Needed: 400,000 tyres a year for a toy car that steers by driving its two rear wheels at different speeds, so that they scrub sideways on hard floors and carpet. The axle stands 28 mm above the floor, and the hard plastic rim has a seat of 40 mm diameter on each side of a raised central band, 42.2 mm in diameter and 14.6 mm wide, all within a rim width of 19 mm. The wheel arch leaves a radius of 31 mm and a width of 23 mm; a driven tyre carries up to about 3 N, pulls up to 2.5 N and turns at up to 400 rpm, and all must go on by hand without glue.

The axle's height fixes the outer diameter at 56 mm. The tyre is 20 mm wide, just enough to cover the rim.

It is hollow, with 2.6 mm under the tread and 2.6 mm sidewalls. A solid ring would take about 25 cm³ of TPE; the cavity saves nearly half of that and lets the tread give a little. The inner edges of the sidewalls are the beads, 38.9 mm across. They stretch 8.5% to climb the rim's band and stay about 3% stretched on their seats. The band fills the 14.8 mm between them, so the tyre can't walk off when it scrubs.

The tread has three shallow grooves round it and 36 cross cuts on each shoulder, and the shoulders are rounded to 2.5 mm.

A cavity like this can't be drawn from a rigid mould. Two outer rings part on the middle groove, and the soft tyre is stripped off a free core. That asks the beads to stretch by about 30%, which TPE allows.

The part in FreeCAD (millimetres):

```python
"""Tyre. A hollow tyre about x, whose beads are stretched onto the rim."""

import math

import FreeCAD as App
import Part
from FreeCAD import Vector

TYRE_R = 28.0
TYRE_W = 20.0

ORIGIN = Vector(0, 0, 0)
AXIS_X = Vector(1, 0, 0)


def block(x0, x1, y0, y1, z0, z1):
    return Part.makeBox(abs(x1 - x0), abs(y1 - y0), abs(z1 - z0), Vector(min(x0, x1), min(y0, y1), min(z0, z1)))


def both(*solids):
    """Features of the right side, and their mirror images on the left."""
    return [*solids, *(s.mirror(ORIGIN, AXIS_X) for s in solids)]


RIM_R = 20.0
TYRE_WALL = 2.6
TREAD_BLOCKS = 36
TREAD_GROOVES, BEAD_R = [-4.5, 0.0, 4.5], RIM_R - 0.55

SHOULDER_R = 2.5
GROOVE_W, GROOVE_DEPTH = 0.9, 0.45

side = TYRE_W / 2
inside = side - TYRE_WALL
shoulder_x = side - SHOULDER_R
shoulder_y = TYRE_R - SHOULDER_R
mid = SHOULDER_R * math.sqrt(0.5)

# Tread, from left to right, with its grooves
tread = [Vector(-shoulder_x, TYRE_R, 0)]
for x in TREAD_GROOVES:
    tread += [
        Vector(x - GROOVE_W / 2, TYRE_R, 0),
        Vector(x - GROOVE_W / 2, TYRE_R - GROOVE_DEPTH, 0),
        Vector(x + GROOVE_W / 2, TYRE_R - GROOVE_DEPTH, 0),
        Vector(x + GROOVE_W / 2, TYRE_R, 0),
    ]
tread.append(Vector(shoulder_x, TYRE_R, 0))

# Side walls, beads and the hollow, from right to left
walls = [
    Vector(side, shoulder_y, 0),
    Vector(side, BEAD_R, 0),
    Vector(inside, BEAD_R, 0),
    Vector(inside, TYRE_R - TYRE_WALL, 0),
    Vector(-inside, TYRE_R - TYRE_WALL, 0),
    Vector(-inside, BEAD_R, 0),
    Vector(-side, BEAD_R, 0),
    Vector(-side, shoulder_y, 0),
]

right_shoulder = Part.Arc(tread[-1], Vector(shoulder_x + mid, shoulder_y + mid, 0), walls[0]).toShape()
left_shoulder = Part.Arc(walls[-1], Vector(-shoulder_x - mid, shoulder_y + mid, 0), tread[0]).toShape()
section = Part.Face(Part.Wire([
    *Part.makePolygon(tread).Edges,
    right_shoulder,
    *Part.makePolygon(walls).Edges,
    left_shoulder,
]))

# Turned by half a tread block, so that the seam runs through a sipe
section.rotate(ORIGIN, AXIS_X, 180 / TREAD_BLOCKS)
tyre = section.revolve(ORIGIN, AXIS_X, 360)

sipes = both(block(TREAD_GROOVES[-1], TYRE_W, -0.5, 0.5, TYRE_R - 0.4, TYRE_R + 1))
tyre = tyre.cut([sipe.rotated(ORIGIN, AXIS_X, 360 * (k + 0.5) / TREAD_BLOCKS) for sipe in sipes for k in range(TREAD_BLOCKS)])

result = tyre
Part.show(result)
```
